**Lid for an electronics box on an outdoor robot**

The box holds computer and motor drivers. Once wired it is closed for good, apart from repairs.

Datum: centre of the opening, on the rim's upper face.

- Opening 524 × 260, with a flat rim 22 wide all round, so 568 × 304 outside.
- M4 threads in the rim: at x 0, ±125 and ±250 with y ±143, and at x ±275 with y ±62.5.
- A foam gasket, 3 thick when free, covers the rim. Spacers 2 high stand in it at every screw.
- Room above the rim: 6.
- Must keep out rain that drips through the covers above, and blown salt and sand. Air inside may reach 60 °C.
- Light; no load but the gasket's.
- Quantity: 40 a year.

A lid like this fails by bowing between its screws, where the gasket then leaks. There is no room for ribs on top: the spacers take 2 of the 6 mm. So the stiffness comes from the edges.

The lid is 1.9 mm aluminium 5052, laser cut and folded down 13 along both long sides. It sits on the spacers, with its top 3.9 above the rim. The folds stiffen the long edges between screws 125 apart. They also hang 9 below the rim's face, 2 outside it, so that drips fall clear of the gasket.

The short ends stay flat and flush with the rim. Without end folds there are no corners to weld. But the two screws there are 125 apart too, so the bare sheet bows more between them than a folded edge. Soft foam squeezed by a third pushes back with about 0.03 N/mm², or 0.66 N/mm on a rim 22 wide. A strip of the lid as wide, with I = 22 × 1.9³ / 12 = 12.6 mm⁴ and held fast at the screws, bows 0.66 × 125⁴ / (384 × 70 000 × 12.6) = 0.48 mm. About half of the 1 mm squeeze is left midway, enough against drips; a firmer foam would bow the ends further.

Fourteen 4.5 mm holes match the threads. Tightened on the spacers, the screws squeeze the foam by a third and no more.

The model, in CadQuery:

```python
"""Box lid, drawn where it sits in the robot: the brief's datum, the centre of the opening on the rim's upper face, is at (0, BOX_Y, BOX_TOP)."""

import cadquery as cq

SKIN = 1.9
TUBE = 38.1
CLEAR = {3: 3.4, 4: 4.5, 5: 5.5, 6: 6.6, 8: 9, 10: 11, 12: 13}
HIGH_Z = 474
RUBBER_HIGH = 20
BOX_HALF = 262
BOX_FRONT = 265
BOX_BACK = 525
BOX_HIGH = 90
BOX_LIP = 22
GASKET_GAP = 2
BOX_Z = HIGH_Z + TUBE / 2 + RUBBER_HIGH
BOX_Y = (BOX_FRONT + BOX_BACK) / 2
BOX_TOP = BOX_Z + BOX_HIGH
BOX_SCREW_OUT, BOX_SCREW_PITCH = 13, 125
BOX_SIDE_SCREWS = [(k * BOX_SCREW_PITCH, y) for k in range(-2, 3) for y in (BOX_FRONT - BOX_SCREW_OUT, BOX_BACK + BOX_SCREW_OUT)]
BOX_END_SCREWS = [(s * (BOX_HALF + BOX_SCREW_OUT), BOX_Y + v * BOX_SCREW_PITCH / 2) for s in (1, -1) for v in (-1, 1)]
BOX_SCREWS = BOX_SIDE_SCREWS + BOX_END_SCREWS


def rounded(length, width, height, radius):
    """A block standing on the lid's lower edge, its two long upper edges rounded."""
    return (
        cq.Workplane("XY", origin=(0, BOX_Y, top - 13))
        .box(length, width, height, centered=(True, True, False))
        .edges("|X and >Z")
        .fillet(radius)
    )


y0, y1, top = BOX_FRONT - BOX_LIP - SKIN - 2, BOX_BACK + BOX_LIP + SKIN + 2, BOX_TOP + GASKET_GAP + SKIN
length = 2 * (BOX_HALF + BOX_LIP)

result = (
    rounded(length, y1 - y0, 13, 2 * SKIN)
    .cut(rounded(length, y1 - y0 - 2 * SKIN, 13 - SKIN, SKIN))
    .copyWorkplane(cq.Workplane("XY", origin=(0, 0, top)))
    .pushPoints(BOX_SCREWS)
    .hole(CLEAR[4], SKIN)
)
```
